This is the cup of a one-person camping pot with a coffee press. Heights are from the underside of the base, radii from the axis.

- Holds at least 650 ml to the brim; no taller than 120 mm; under 105 g.
- Stands in stove and wood-fire flames and survives being boiled dry. Fit for food.
- A press filter slides inside. It springs out to 95.4 mm and closes to 93.4 mm, and its edge travels up to 86 mm.
- A lid with a 93.4 mm skirt drops into the mouth and rests on the rim with a round bead, centred at radius 48.2 mm.
- Pours past that lid; the pouring side may reach radius 60 mm.
- A hinge plate and two ears, all curved to radius 47.5 mm, are spot-welded outside between 33 and 98 mm.
- Marks at 250, 500 and 568 ml that don't catch the filter.
- People drink from the rim.
- 30,000 a year.

Mass and fire choose the metal. About 20 cm³ of 0.5 mm sheet weighs 160 g in stainless and 90 g in titanium grade 2; aluminium could melt when the pot boils dry. The fittings set the outside at 95 mm, so the bore is 94 mm, inside the filter's range. At 110 mm tall the cup holds about 757 ml.

It is drawn from one blank, which leaves no seam. The surface needs a blank of about 226 mm, 2.4 times the diameter, so I plan three draws and an 8 mm bottom corner. The spout starts at 92 mm, above the filter's highest edge, and its wall reaches 5.2 mm out, past the lid. The rim is curled outward into a closed 2.8 mm bead: stiff, smooth to the lips, and flush with the bore inside. The marks are short bars embossed 0.3 mm outward, so the filter passes over them.

CAD program (FreeCAD, mm):

```python
"""Body."""

import FreeCAD as App
import Part
from FreeCAD import Vector
from math import acos, cos, degrees, pi, radians, sin


def polar(r, angle):
    return Vector(r * cos(radians(angle)), r * sin(radians(angle)), 0)


POT_R, POT_H, SHEET, CORNER_R = 47.5, 110, 0.5, 8
BORE_R = POT_R - SHEET
BEAD_R, BEAD_CURL = 1.4, 305  # the rim is curled by so many degrees, until its edge meets the wall
BEAD_Z = POT_H - BEAD_R
SPOUT_Z, SPOUT_OUT, SPOUT_TIP_R, SPOUT_BLEND_R, SPOUT_SPAN = 92, 5.2, 5, 30, 22
TICK_ML = (250, 500, 568)  # the highest is 20 fl oz
TICK_AT, TICK_L, TICK_R, TICK_H = -15, 5, 1, 0.3  # degrees from the spout; embossed outward, so they are read inside too and the mesh slides past


def spout_outline(rise, inset, span):
    """The wall in plan, inset from its outside, to span degrees each side of the spout, at a share of the spout's height."""
    r = POT_R - inset
    if rise:
        centre, blend_r = POT_R + SPOUT_OUT * rise - SPOUT_TIP_R, SPOUT_BLEND_R * rise
        root = degrees(acos(((POT_R + blend_r) ** 2 + centre**2 - (SPOUT_TIP_R + blend_r) ** 2) / (2 * (POT_R + blend_r) * centre)))
        tip = Vector(centre, 0, 0)
        lip = tip + (polar(POT_R + blend_r, root) - tip).normalize() * (SPOUT_TIP_R - inset)
    else:
        root, lip = 1.5, polar(r, 1)
    # the flank leaves the wall at a tangent; its middle lies between the tangent and the chord
    chord = lip - polar(r, root)
    bisector = polar(1, root - 90) + chord * (1 / chord.Length)
    flank = polar(r, root) + bisector * (chord.Length / bisector.Length**2)
    half = [polar(r, span), polar(r, (span + root) / 2), polar(r, root), flank, lip]
    points = [*half, Vector(r + SPOUT_OUT * rise, 0, 0), *(Vector(p.x, -p.y, 0) for p in half[::-1])]
    return [Part.Arc(*points[k:k + 3]).toShape() for k in range(0, 10, 2)]


def make_cup(inset):
    """The solid that the wall encloses, up to the rim's roll."""
    origin, axis = Vector(0, 0, 0), Vector(0, 0, 1)
    r = POT_R - inset
    sections = []
    for k in range(7):
        sector = Part.Wire([
            Part.LineSegment(origin, polar(r, SPOUT_SPAN)).toShape(),
            *spout_outline(k / 6, inset, SPOUT_SPAN),
            Part.LineSegment(polar(r, -SPOUT_SPAN), origin).toShape(),
        ])
        sections.append(sector.translated(Vector(0, 0, SPOUT_Z + (BEAD_Z - SPOUT_Z) * k / 6)))
    spout = Part.makeLoft(sections, True, False, False, 8)

    pot = Part.makeCylinder(r, BEAD_Z - inset, Vector(0, 0, inset))
    pot = pot.makeFillet(CORNER_R - inset, [e for e in pot.Edges if e.BoundBox.ZMax < SPOUT_Z])
    pot = pot.rotated(origin, axis, 180)  # the seam is opposite the spout
    notch = Part.makeCylinder(2 * POT_R, POT_H - SPOUT_Z, Vector(0, 0, SPOUT_Z), axis, 2 * SPOUT_SPAN)
    return pot.cut(notch.rotated(origin, axis, -SPOUT_SPAN)).fuse(spout)


def make_rim():
    """The roll on top of the wall, swept round the mouth and the spout."""
    centre = Vector(-POT_R - (BEAD_R - SHEET), BEAD_Z, 0)
    inner, outer = ([centre + polar(r, BEAD_CURL * k / 2) for k in range(3)] for r in (BEAD_R - SHEET, BEAD_R))
    path = Part.Wire(spout_outline(1, 0, 180)).translated(Vector(0, 0, BEAD_Z))
    profile = Part.Wire([
        Part.Arc(*inner).toShape(),
        Part.LineSegment(inner[2], outer[2]).toShape(),
        Part.Arc(*outer[::-1]).toShape(),
        Part.LineSegment(outer[0], inner[0]).toShape(),
    ]).rotated(Vector(0, 0, 0), Vector(1, 0, 0), 90)
    return path.makePipeShell([profile], True, False)


def tick_height(ml):
    corner_r = CORNER_R - SHEET
    corner = (1 - pi / 4) * corner_r**2 * 2 * pi * (BORE_R - corner_r / 4)
    return SHEET + (1000 * ml + corner) / (pi * BORE_R**2)


def ticks(radius):
    """A round-ended bar along the wall at each level."""
    end, bulge = TICK_L / 2, radius * cos(pi / 4)
    bottom, top = Vector(0, -end - radius, 0), Vector(0, end + radius, 0)
    side_top, side_bottom = Vector(-radius, end, 0), Vector(-radius, -end, 0)
    profile = Part.Wire([
        Part.LineSegment(bottom, top).toShape(),
        Part.Arc(top, Vector(-bulge, end + bulge, 0), side_top).toShape(),
        Part.LineSegment(side_top, side_bottom).toShape(),
        Part.Arc(side_bottom, Vector(-bulge, -end - bulge, 0), bottom).toShape(),
    ])
    bar = Part.Face(profile).revolve(Vector(0, 0, 0), Vector(0, 1, 0), 360)
    return [
        bar.translated(Vector(BORE_R + TICK_H - TICK_R, 0, tick_height(ml))).rotated(Vector(0, 0, 0), Vector(0, 0, 1), TICK_AT)
        for ml in TICK_ML
    ]


result = (
    make_cup(0)
    .fuse(ticks(TICK_R + SHEET))
    .cut(make_cup(SHEET))
    .cut(ticks(TICK_R))
    .fuse(make_rim())
)
Part.show(result)
```
